A puck lidar stands on the front deck of an outdoor robot. It needs a seat that fixes its heading and lifts its beams over the deck's edges.

Datum: the lidar's axis on the deck.

- Lidar: 103 mm across, 0.83 kg; 1/4-20 thread 8 mm deep in the centre; 4 mm dowel holes 5.5 mm deep, 44.45 mm to each side.
- Its beams leave 35 mm above its foot and reach 15° below level. They must clear the deck's edges, 150 mm to each side and 73 mm ahead. A stop button, 15 mm high, stands on the deck 118 mm to the left and 34 mm ahead.
- Two leads, 4 and 6 mm thick, leave the underside 30 mm behind the axis and go down through the deck.
- Deck: 2 mm sheet, reached from below; nothing should be removable from above.
- 3 g shock, so 24 N; rain.
- 30 a year.

Beam height settles the thickness. At the deck's front corner, 167 mm away, a 15° beam has dropped 45 mm, but it starts only 35 mm above the lidar's foot. A 13 mm base leaves about 3 mm there and 8 mm straight to the side. It doesn't clear the stop button: just past the button's middle, 128 mm away, the lowest beam is 13.7 mm above the deck and the button 14.5 mm. The robot's software must ignore what that beam returns from there.

The part is round, so it is turned from 6061 and powder coated. It is 110 mm across under the 103 mm lidar, with a 114 mm rim at the deck.

A 12 mm counterbore, 7 mm deep from below, hides the lidar's screw. The 6 mm left above it lets a 12.7 mm screw reach 6.7 mm into the 8 mm thread. One reamed 4 mm hole takes a dowel; with the central screw, one is enough to fix the heading.

Four M5 threads take screws from under the deck, so none can be undone from outside. A 16 mm hole lets the leads drop straight through, under the lidar. That alone doesn't keep the rain out: between bare faces, water can creep under the part's rim and under the lidar's foot to the hole. So the base is bedded on the deck in neutral-cure silicone, and a bead of the same runs round the lidar's foot, on the 2.5 mm of flat top that is left there. Every hole in the top lies inside that bead. To take the lidar off, the four screws are undone from below and the bedding is cut under the rim; the lidar's own screw can then be reached, and both joints are sealed afresh afterwards. The 13 mm base still leaves the stop button in the lowest beam.

CAD program (CadQuery, mm):

```python
"""Lidar base."""

import cadquery as cq

LIDAR_BASE_D = 114
LIDAR_BASE_H = 13
LIDAR_SCREWS, LIDAR_PINS, LIDAR_LEAD, LEAD_HOLE = [(x, y) for x in (-36, 36) for y in (-14, 22)], 44.45, (0, 30), 16


def turned(points):
    """A half section (radius, z) to revolve about Z."""
    return cq.Workplane("XZ").polyline(points).close().revolve(360, (0, 0, 0), (0, 1, 0))


LIDAR_SCREW_HOLE, LIDAR_COUNTERBORE = 6.6, (12, 7)  # for the lidar's 1/4-20 screw
LIDAR_BASE_SECTION = [(LIDAR_SCREW_HOLE / 2, LIDAR_COUNTERBORE[1]), (LIDAR_COUNTERBORE[0] / 2, LIDAR_COUNTERBORE[1]), (LIDAR_COUNTERBORE[0] / 2, 0), (LIDAR_BASE_D / 2, 0), (LIDAR_BASE_D / 2, 2),
                      (LIDAR_BASE_D / 2 - 2, 3), (LIDAR_BASE_D / 2 - 2, LIDAR_BASE_H - 1), (LIDAR_BASE_D / 2 - 3, LIDAR_BASE_H), (LIDAR_SCREW_HOLE / 2, LIDAR_BASE_H)]


def make_lidar_base():
    """Bedded on the deck in sealant, with a bead of it round the lidar's foot; neither is drawn."""
    return (
        turned(LIDAR_BASE_SECTION)
        .copyWorkplane(cq.Workplane("XY", origin=(0, 0, LIDAR_BASE_H)))
        .pushPoints(LIDAR_SCREWS).hole(5)
        .pushPoints([LIDAR_LEAD]).hole(LEAD_HOLE)
        .pushPoints([(LIDAR_PINS, 0)]).hole(4)
    )


result = make_lidar_base()
```
